This plate closes the drive end of a linear slide and holds the buyer's motor in line with the screw. Heights are from the slide's mounting face, x from its centre plane.

Motor: NEMA 23, 1.2 N m, axis at height 44; 38.1 mm pilot, M4 screws on a 47.14 mm square, shaft 21 mm long. The coupling starts 1 mm behind the plate and needs 11 mm of shaft.

Body: an end face 120 wide and 48 high, with M4 threads at x ±55, heights 7.5 and 42. Two 4 mm dowels stand out 4 mm at x ±26, height 6.

Cover: it slides over the plate and is held by one M4 screw from above, on the centre plane. Its inside is flat at height 79 out to x ±30.7, then falls to 73.6 at x ±47, where its sides run down to height 60.

Indoor use. Yearly need: 1,500.

The shaft sets the thickness. Of its 21 mm, 11 go into the coupling and 1 is gap, which leaves 9 mm at most. I use 8 mm plate in 6061-T6.

Milling suits a flat piece in this number. Pilot bore, motor threads and dowel holes are cut in one set-up, so the motor's position doesn't depend on re-clamping. The bore is 38.16 mm, a sliding fit for the pilot.

One dowel enters a round hole and the other a slot 1 mm longer than wide. The pair fixes the plate without fighting over its spacing.

Below height 48 the outline follows the body. Above, a tongue fills the cover's end with 0.4 mm of play at the sides, and its top edge is tapped M4 for the cover. Counterbores 4.5 mm deep sink the four body screws; the upper two run out through the corners.

The model, in CadQuery:

```python
"""Motor plate. Y is the height from the slide's mounting face."""

import math
import cadquery as cq

WIDTH = 120
AXIS = 44  # height of the screw
PLATE = 8  # thickness of the plate
PITCH = {3: 0.5, 4: 0.7, 5: 0.8, 6: 1.0}  # ISO metric coarse
CLEARANCE = {3: 3.4, 4: 4.5, 5: 5.5, 6: 6.6}  # ISO 273 medium
BREAK = 0.3  # chamfer on edges and mouths
LEAD_IN = 0.5  # chamfer on seats and spigots
DRILL_POINT = 118
REAM_STOCK = 0.2
REAM_RUN_OUT = 0.5
DOWEL_SLIP = 4.02
DOWEL_DEPTH = 4.5
DOWEL_FLOAT = 1  # the second dowel stands in a slot this much longer than wide
WALL_HEIGHT = 48
LAND = 12
PLATE_SCREW_X, PLATE_SCREW_LOW, PLATE_SCREW_HIGH = 55, 7.5, 42
PLATE_DOWEL_X = 26
COVER_TOP, COVER_WIDTH, COVER_FLAT = 81, 98, 62
COVER_DROP = 6
COVER_WALL = 2
COVER_PLAY = 0.4  # to the plate's sides
COVER_THREAD = 8
MOTOR_PILOT, MOTOR_SQUARE = 38.16, 47.14  # NEMA 23: the 38.1 pilot slips in; four M4
PLATE_BORE = (8, 4.5)  # counterbore for ISO 4762 M4
PLATE_COVE = 7
COVER_UNDER = COVER_TOP - COVER_WALL
SIDES = (-1, 1)


def cover_inside(play=0):
    """The cover's inner side, from the shoulder's foot to the flat."""
    slope = math.atan2(COVER_DROP, (COVER_WIDTH - COVER_FLAT) / 2)
    crease = COVER_FLAT / 2 - COVER_WALL * math.tan(slope / 2)
    x = COVER_WIDTH / 2 - COVER_WALL
    return [(x - play, COVER_UNDER - (x - crease) * math.tan(slope) - play, 1 + 5 * play), (crease - 4 * play, COVER_UNDER, 4)]


def blind_drill(*steps, mouth=BREAK):
    """A stepped drill pointing down from the origin. steps: (diameter, depth), from the mouth inward."""
    wall, top = [(steps[0][0] / 2 + mouth, 0)] if mouth else [], mouth
    for d, depth in steps:
        wall += [(d / 2, -top), (d / 2, -depth)]
        top = depth
    tip = top + wall[-1][0] / math.tan(math.radians(DRILL_POINT / 2))
    return (
        cq.Workplane("XZ")
        .polyline([(0, 0), *wall, (0, -tip)])
        .close()
        .revolve(360, (0, 0, 0), (0, 1, 0))
    )


def drilled_depth(size, thread):
    """A blind tapped hole is drilled three pitches deeper than its thread."""
    return thread + 3 * PITCH[size]


def pilot_drill(d):
    return round(d - REAM_STOCK, 1)


# The plate's inner face lies on z = 0.
tongue = cover_inside(COVER_PLAY)
half = [(WIDTH / 2, 0, 1), (WIDTH / 2, WALL_HEIGHT, 3), (tongue[0][0], WALL_HEIGHT, PLATE_COVE), *tongue]
outline = [(x, h) for x, h, _ in half] + [(-x, h) for x, h, _ in reversed(half)]
plate = cq.Workplane("XY").polyline(outline).close().extrude(PLATE)
for x, h, radius in half:
    plate = (
        plate.edges("|Z")
        .filter(lambda e: abs(abs(e.Center().x) - x) < 1e-4 and abs(e.Center().y - h) < 1e-4)
        .fillet(radius)
    )
plate = plate.faces("|Z").edges().chamfer(BREAK)

plate = (
    plate.faces(">Z")
    .workplane(origin=(0, 0, 0))
    .pushPoints([(s * PLATE_SCREW_X, h) for s in SIDES for h in (PLATE_SCREW_LOW, PLATE_SCREW_HIGH)])
    .cboreHole(CLEARANCE[4], *PLATE_BORE)
)
# The two high counterbores run out through the corners.
for s in SIDES:
    run_out = (
        cq.Workplane("XY", origin=(s * PLATE_SCREW_X, PLATE_SCREW_HIGH, PLATE))
        .transformed(rotate=(0, 0, -s * 45))
        .center(0, PLATE_BORE[0])
        .rect(PLATE_BORE[0], 2 * PLATE_BORE[0])
        .extrude(-PLATE_BORE[1])
    )
    plate = plate.cut(run_out)

# One dowel stands in a reamed hole, the other in a slot.
pilot = (pilot_drill(DOWEL_SLIP), DOWEL_DEPTH + REAM_RUN_OUT)
reamed = blind_drill((DOWEL_SLIP, DOWEL_DEPTH), pilot).rotate((0, 0, 0), (1, 0, 0), 180)
plate = plate.cut(reamed.translate((-PLATE_DOWEL_X, LAND / 2, 0)))

slot_pilot = blind_drill(pilot, mouth=0).rotate((0, 0, 0), (1, 0, 0), 180)
plate = plate.cut(slot_pilot.translate((PLATE_DOWEL_X, LAND / 2, 0)))
for width, depth, taper in ((DOWEL_SLIP, DOWEL_DEPTH, 0), (DOWEL_SLIP + 2 * BREAK, BREAK, 45)):
    slot = (
        cq.Workplane("XY", origin=(PLATE_DOWEL_X, LAND / 2, 0))
        .slot2D(DOWEL_FLOAT + width, width)
        .extrude(depth, taper=taper)
    )
    plate = plate.cut(slot)

# The cover's screw enters from above.
cover_tap = blind_drill((4, COVER_THREAD), (4 - PITCH[4], drilled_depth(4, COVER_THREAD)))
plate = plate.cut(cover_tap.rotate((0, 0, 0), (1, 0, 0), -90).translate((0, COVER_UNDER, PLATE / 2)))

# The motor's pilot bore and threads
plate = (
    plate.faces(">Z")
    .workplane(origin=(0, AXIS, 0))
    .hole(MOTOR_PILOT)
    .edges("%CIRCLE")
    .filter(lambda e: abs(e.radius() - MOTOR_PILOT / 2) < 1e-4)
    .chamfer(LEAD_IN)
)
plate = (
    plate.faces(">Z")
    .workplane(origin=(0, AXIS, 0))
    .rarray(MOTOR_SQUARE, MOTOR_SQUARE, 2, 2)
    .cskHole(4, 4 + 2 * BREAK, 90)
)

result = plate
```
